A ring closes the shroud end of a vacuum's clear dust tube and carries a soft wiper that strips the shroud as the bin slides. Measured from the ring's outer face, the tube starts at 2.5 mm with a 109 mm bore, narrowing 0.5 degrees a side, and is 113 mm across outside; two ST2.2 × 9.5 screws come in radially at 9.5 mm, front and rear, their heads seated 57.3 mm from the axis; a rubber seal 5 mm long sits round the ring from 12.5 mm on a 103.6 mm seat; and the wiper's root, 83 mm inside and 87 mm outside, starts at 17.5 mm. The vacuum's 80 mm shroud passes through, its air seal needs a smooth bore of 104.5 to 105 mm, 5 mm deep, at the outer face, wiping may load the ring with 40 N, and 100,000 are needed a year.

Nobody needs to see through this ring, so it is ABS, which takes tapping screws and bonds to a soft second shot. A flange covers the tube's end, and a spigot enters the bore with 0.25 mm of play.

The section steps inward in walls of about 2 mm: first the smooth mouth for the vacuum's seal, then the groove for the rubber ring, then an 85 mm throat that clears the shroud by 2.5 mm a side. A rebate at the throat gives the wiper a ledge 1 mm wide and a wall 1.5 mm high to bond to.

The screw bosses are blind, with 1.3 mm of plastic behind the pilot, so no air path opens. They reach out to the tube's bore, so tightening a screw doesn't draw the clear wall inward. Two mould splits form the groove and the screw holes.

The part in FreeCAD (millimetres):

```python
"""Collar."""

from math import radians, sin, tan

import FreeCAD as App
import Part
from FreeCAD import Vector

DRAFT, PLAY, WALL, RIB = 0.5, 0.25, 2, 1.5
BIN_R = 56.5
BODY_Z = (2.5, 192.4)
BORE_R = BIN_R - WALL
COLLAR_H = 19
SCREW_Y = 57.3
SCREW_Z = 9.5
BAND_R = (51.8, 53)
BAND_Z = (12.5, 17.5)
THROAT_R = 42.5
WIPER_R = (41.5, 43.5)
WIPER_Z = (17.5, 29)
SCREW_D = 2.2
SCREW_L = 9.5
PILOT_D = 1.75
PILOT_Y = SCREW_Y - SCREW_L - 0.7


def outline(*corners):
    """A polygon; a corner with a third number is rounded to that radius."""
    points = [Vector(c[0], 0, c[1]) for c in corners]
    count = len(points)
    starts, ends, arcs = list(points), list(points), {}
    for i, corner in enumerate(corners):
        if len(corner) == 3:
            radius, point = corner[2], points[i]
            back = (points[i - 1] - point).normalize()
            ahead = (points[(i + 1) % count] - point).normalize()
            half = back.getAngle(ahead) / 2
            starts[i] = point + back * (radius / tan(half))
            ends[i] = point + ahead * (radius / tan(half))
            middle = point + (back + ahead).normalize() * (radius / sin(half) - radius)
            arcs[i] = Part.Arc(starts[i], middle, ends[i]).toShape()
    edges = []
    for i in range(count):
        if i in arcs:
            edges.append(arcs[i])
        edges.append(Part.LineSegment(ends[i], starts[(i + 1) % count]).toShape())
    return Part.Face(Part.Wire(edges))


def ring(*corners):
    return outline(*corners).revolve(Vector(0, 0, 0), Vector(0, 0, 1), 360)


def bore_at(z):
    return BORE_R - (z - BODY_Z[0]) * tan(radians(DRAFT))


flange, (groove, band), (step, lip), seat, root = BODY_Z[0], BAND_R, BAND_Z, WIPER_R[1], WIPER_Z[0]
foot, top, under = BORE_R - PLAY, bore_at(step) - PLAY, COLLAR_H - WALL

# Blind screw bosses, which bear on the body's bore
bosses = ring((PILOT_Y - 1.2, flange), (BORE_R, flange), (bore_at(step - 0.5), step - 0.5), (groove - 1, step - 0.5),
              (groove - 1, COLLAR_H), (PILOT_Y - RIB, COLLAR_H))
section = outline((-SCREW_D, SCREW_Z - SCREW_D, 2), (SCREW_D, SCREW_Z - SCREW_D, 2),
                  (SCREW_D + 0.1, under + 1), (-SCREW_D - 0.1, under + 1))
section.translate(Vector(0, -BIN_R, 0))
bosses = bosses.common(section.extrude(Vector(0, 2 * BIN_R, 0)))

# Flange, spigot, seal groove, top face and the wiper's rebate; the vacuum's own air seal seats in the smooth mouth
collar = ring((foot - WALL + 0.2, 0, 0.8), (BIN_R, 0, 0.8), (BIN_R, flange - 0.1), (foot, flange), (top, step - 0.1),
              (groove, step), (groove, lip), (band - 0.3, lip), (band - 0.3, COLLAR_H, 0.5), (seat, COLLAR_H), (seat, root),
              (THROAT_R, root), (THROAT_R, root - RIB, 0.8), (seat + RIB, root - RIB), (seat + 2 * RIB, under),
              (groove - WALL - 0.1, under, 1), (groove - WALL + 0.1, step - WALL, 1), (top - WALL, step - WALL, 0.8))
collar = collar.fuse(bosses)

# Pilot holes, and holes that core the bosses out
pilot_r = (PILOT_D - 0.05) / 2
pilots = [
    Part.makeCone(pilot_r, pilot_r + SCREW_L * tan(radians(DRAFT)), SCREW_L,
                  Vector(0, side * PILOT_Y, z), Vector(0, side, 0))
    for side in (-1, 1)
    for z in (SCREW_Z, under - WALL)
]
for pilot in pilots:
    collar = collar.cut(pilot)

result = collar.removeSplitter()
Part.show(result)
```
